The port wing of a model glider plugs into this part on the side of a thin-walled plastic hull. Datum is the root section's leading edge, 33 mm from the hull's middle plane. The root is 198 mm long and 23 mm thick, and its face slants by 4.5 degrees, nearing the middle plane toward the rear. Aft and up from the datum lie an 8 mm joiner tube (61, 5.5), a 5 mm tube (134, 1) and a 10 x 4 mm electrical socket (107, 2). A latch arm 8 mm wide and 2.4 mm thick, with a 1.3 mm barb, enters 37 mm aft with its underside 4.4 mm below. The hull has holes of 8.5, 8 and 8.5 mm at (17, 2), (85, 4) and (154, 0), and the opposite seat meets this one at the middle plane; its 2.2 mm tapping screws reach 7.5 mm past that plane. Further holes in the hull, of 9, 6 and 14 mm, lie in line with the two tubes and the electrical socket, and one of 12 mm at (37, -2) takes the latch. Glue does not hold on the hull, and no hand or tool reaches inside it here. Lift is up to 21.5 N. It lives outdoors, 12,000 a year.

With no glue and no access inside the hull, the seat has to be held from the other side. Three 8 mm bosses pass through the hull's holes to the middle plane, where 1.8 mm pilots, 8.5 mm deep, take screws from the opposite seat. The middle boss is snug in its 8 mm hole and locates the part; the outer two have clearance. Wells from the socket side hollow the bosses so they do not sink.

The socket is 7.5 mm deep with 0.3 mm of play, and flares toward its mouth so the wing finds its way in. The floor and walls are 2 mm. If the main tube takes all the lift, it bears on the floor with 21.5 / (8 x 2) = 1.3 MPa. A slot in the floor gives the latch room to lift, and a collar behind it holds the electrical socket.

ASA stands sunlight, and injection moulding gives the section, bosses and slot in one piece.

The part in build123d (millimetres):

```python
"""Port seat. x runs from the hull's middle plane toward the port wing, y aft, z up; the datum, the root's leading edge, lies at (33, 311, 120.5)."""

import math
from build123d import *

WING = [  # x, leading edge y, trailing edge y, their heights, thickness
    (8, 311, 509, 120.5, 114.5, 23), (230, 312, 508, 120.5, 115, 22.5), (280, 314.5, 508, 121, 115.5, 22), (450, 328, 508, 124, 119.5, 20),
    (650, 346, 508, 128, 124, 17), (700, 356, 508, 134, 129.5, 15), (740, 378, 508, 143.5, 139, 12.5), (770, 409, 508, 153.5, 150, 10),
    (790, 450, 507.5, 161.5, 158.5, 7), (800, 486, 504, 165, 163, 3.5)]
CAMBER, EDGE = 0.25, 3  # camber as a share of the thickness; thickness of the trailing edges
ROOT_X, ROOT_TOE = 33, 4.5  # the root face: x at the leading edge, and its angle in plan
SEAT_FLOOR, SEAT_DEPTH, SEAT_WALL, SEAT_FLARE, SEAT_PLAY = 2, 7.5, 2, 0.7, 0.3  # the socket for the root
SEAT_ROUND = 1
SPAR_Y = 372
SPAR_Z = 126
SLEEVE_Y = 445
SLEEVE_Z = 121.5
JOINER, REAR_JOINER = (8, 6, 600), (5, 3, 330)  # outside, bore, length
LEAD_Y = 418
LEAD_Z = 122.5
LATCH_AT = 37
LATCH_V = -4.4
LATCH_T = 2.4
LATCH_W = 8
BARB = 1.3
SEAT_TIES, SEAT_BOSS = [(328, 122.5), (396, 124.5), (465, 120.5)], (8, 4.5, 2)  # where the seats' bosses meet across the hull, as y, z; their size, their wells, and the wells' floor
COLLAR = (15, 1.2)
SOCKET = (4, 10, 18, 7.5)


def spline(points):
    return Edge.make_spline([Vector(p) for p in points], parameters=list(range(len(points))))


ROOT_PLANE = Plane((ROOT_X, WING[0][1], WING[0][3]), x_dir=(-math.sin(math.radians(ROOT_TOE)), math.cos(math.radians(ROOT_TOE)), 0),
                   z_dir=(math.cos(math.radians(ROOT_TOE)), math.sin(math.radians(ROOT_TOE)), 0))  # x aft along the chord, y up, z outward


def aerofoil(lead, trail, lead_z, trail_z, thick, camber, edge=EDGE, count=10):
    """Points of a section as (chordwise, upward), from the trailing edge over the top and back underneath."""
    edge = min(edge, 0.6 * thick)

    def point(a):
        u = 1 - math.cos(a)
        half = 5 * (thick - 0.3 * edge) * (0.2969 * u ** 0.5 - 0.126 * u - 0.3516 * u ** 2 + 0.2843 * u ** 3 - 0.1036 * u ** 4) + u * edge / 2
        mean = camber * thick * ((0.8 * u - u * u) / 0.16 if u < 0.4 else (0.2 + 0.8 * u - u * u) / 0.36)
        return lead + (trail - lead) * u, lead_z + (trail_z - lead_z) * u + mean + math.copysign(half, a)

    return [point(math.pi / 2 * k / count) for k in range(count, -count - 1, -1)]


def root_outline(grow, z):
    """The wing's root section grown all round, in the root's own axes, carried along the span to z."""
    _, lead, trail, lead_z, trail_z, thick = WING[0]
    points = [Vector(y / math.cos(math.radians(ROOT_TOE)) - z * math.tan(math.radians(ROOT_TOE)), h, z) for y, h in aerofoil(0, trail - lead, 0, trail_z - lead_z, thick, CAMBER)]
    ways = [(points[min(k + 1, len(points) - 1)] - points[max(k - 1, 0)]).normalized() for k in range(len(points))]
    points = [p + Vector(t.Y, -t.X, 0) * grow for p, t in zip(points, ways)]
    tip = (points[0] + points[-1]) / 2 + Vector(0.8 * grow + 0.2, 0, 0)
    return Wire([spline(points), Edge.make_three_point_arc(points[-1], tip, points[0])])


def rim(at, way, radius):
    return Wire([Edge.make_circle(radius, Plane(at, z_dir=way), a, a + 120) for a in (10, 130, 250)])


def taper(start, end, r0, r1):
    """A cone of three sectors, for the bosses and the round holes."""
    way = Vector(end) - Vector(start)
    return Solid.make_loft([rim(start, way, r0), rim(end, way, r1)], ruled=True)


def spanwise(y, z, x0, x1, r0, r1):
    return taper((x0, y, z), (x1, y, z), r0, r1)


def block(x, y, z):
    """A box from two limits on each axis."""
    return Solid.make_box(abs(x[1] - x[0]), abs(y[1] - y[0]), abs(z[1] - z[0]), Plane((min(x), min(y), min(z))))


def mirrored(plane, keep="xy"):
    """The port side's plane on the starboard side: two of its axes are mirrored, the third completes them."""
    o, x, y, z = (Vector(-v.X, v.Y, v.Z) for v in (plane.origin, plane.x_dir, plane.y_dir, plane.z_dir))
    return Plane(o, x_dir=-x if keep == "yz" else x, z_dir=-z if keep == "xy" else z)


def moved(plane, x=0.0, y=0.0, z=0.0):
    return Plane(plane.location * Pos(x, y, z))


def spot(plane, x=0.0, y=0.0, z=0.0):
    return plane.from_local_coords((x, y, z))


def pocket(x, y, z, draft=1.5):
    """A box from z[0] to z[1] that has its size at z[1] and opens toward z[0]."""
    wide = abs(z[1] - z[0]) * math.tan(math.radians(draft))
    rim = lambda g, h: Wire.make_polygon([(min(x) - g, min(y) - g, h), (max(x) + g, min(y) - g, h), (max(x) + g, max(y) + g, h), (min(x) - g, max(y) + g, h)])
    return Solid.make_loft([rim(wide, z[0]), rim(0, z[1])], ruled=True)


def root_x(y, out=0.0):
    """Where a line along the span meets the plane that lies 'out' from the port root face."""
    toe = math.radians(ROOT_TOE)
    return ROOT_X + out / math.cos(toe) - (y - ROOT_PLANE.origin.Y) * math.tan(toe)


LATCH = {1: moved(Plane(ROOT_PLANE.origin, x_dir=ROOT_PLANE.z_dir, z_dir=(0, 0, 1)), 0, LATCH_AT, LATCH_V)}
LATCH[-1] = mirrored(LATCH[1], "xz")


def seat_cuts(s):
    """What the mould forms from the socket's side, and what it forms from behind."""
    (_, well, floor), wide, high = SEAT_BOSS, SOCKET[1] / 2 + 0.05, SOCKET[0] / 2 + 0.05
    outer = [spanwise(y, z, root_x(y, -SEAT_FLOOR - 0.5), 45, d / 2 + 0.1, d / 2 + 0.4) for y, z, d in ((SPAR_Y, SPAR_Z, JOINER[0]), (SLEEVE_Y, SLEEVE_Z, REAR_JOINER[0]))]
    outer.append(Plane((0, LEAD_Y, LEAD_Z), x_dir=(0, 1, 0), z_dir=(1, 0, 0)).location * pocket((-wide, wide), (-high, high), (45, COLLAR[0]), 0.6))
    latch = spot(LATCH[1], -SEAT_FLOOR / 2)
    outer.append(block((latch.X - 1.6, 45), (latch.Y - LATCH_W / 2 - 0.8, latch.Y + LATCH_W / 2 + 0.8), (latch.Z - 0.05, latch.Z + LATCH_T + BARB + 0.65)))
    if s > 0:
        pilots = [cut for y, z in SEAT_TIES for cut in (spanwise(y, z, 0, 8.5, 0.91, 0.82), spanwise(y, z, 0, 0.6, 1.4, 0.8))]
        return outer + [spanwise(y, z, 8.5 + floor, 45, well / 2, well / 2 + 0.35) for y, z in SEAT_TIES], pilots
    return outer + [cut for y, z in SEAT_TIES for cut in (spanwise(y, z, floor, 45, well / 2, well / 2 + 0.45), spanwise(y, z, 0, floor, 1.2, 1.2))], []


s = 1

outside = Solid.make_loft([root_outline(SEAT_PLAY + SEAT_WALL + g, z) for g, z in ((0, -SEAT_FLOOR), (SEAT_FLARE, SEAT_DEPTH - 1), (SEAT_FLARE - 0.9, SEAT_DEPTH))], ruled=True)
inside = Solid.make_loft([root_outline(SEAT_PLAY, 0), root_outline(SEAT_PLAY + SEAT_FLARE + 0.1, SEAT_DEPTH + 1)], ruled=True)
outside, inside = (form.fillet(radius, form.edges().group_by(Axis.Z)[0]) for form, radius in ((outside, SEAT_ROUND + SEAT_WALL), (inside, SEAT_ROUND)))
(end, wall), r, (outer, inner) = COLLAR, SEAT_BOSS[0] / 2 - 0.03, seat_cuts(s)
with BuildPart() as socket:
    add(ROOT_PLANE.location * outside)
    add([spanwise(y, z, x, 0, r, r - x / 90) for y, z in SEAT_TIES for x in [root_x(y, -SEAT_FLOOR / 2)]])
    with BuildSketch(Plane.YZ.offset(root_x(LEAD_Y, -SEAT_FLOOR / 2))):
        with Locations((LEAD_Y, LEAD_Z)):
            RectangleRounded(SOCKET[1] + 2 * wall + 0.3, SOCKET[0] + 2 * wall + 0.3, wall)
    extrude(amount=end - root_x(LEAD_Y, -SEAT_FLOOR / 2), taper=0.6)
    add(ROOT_PLANE.location * inside, mode=Mode.SUBTRACT)
    for cut in outer + inner:
        add(cut, mode=Mode.SUBTRACT)

result = socket.part
```
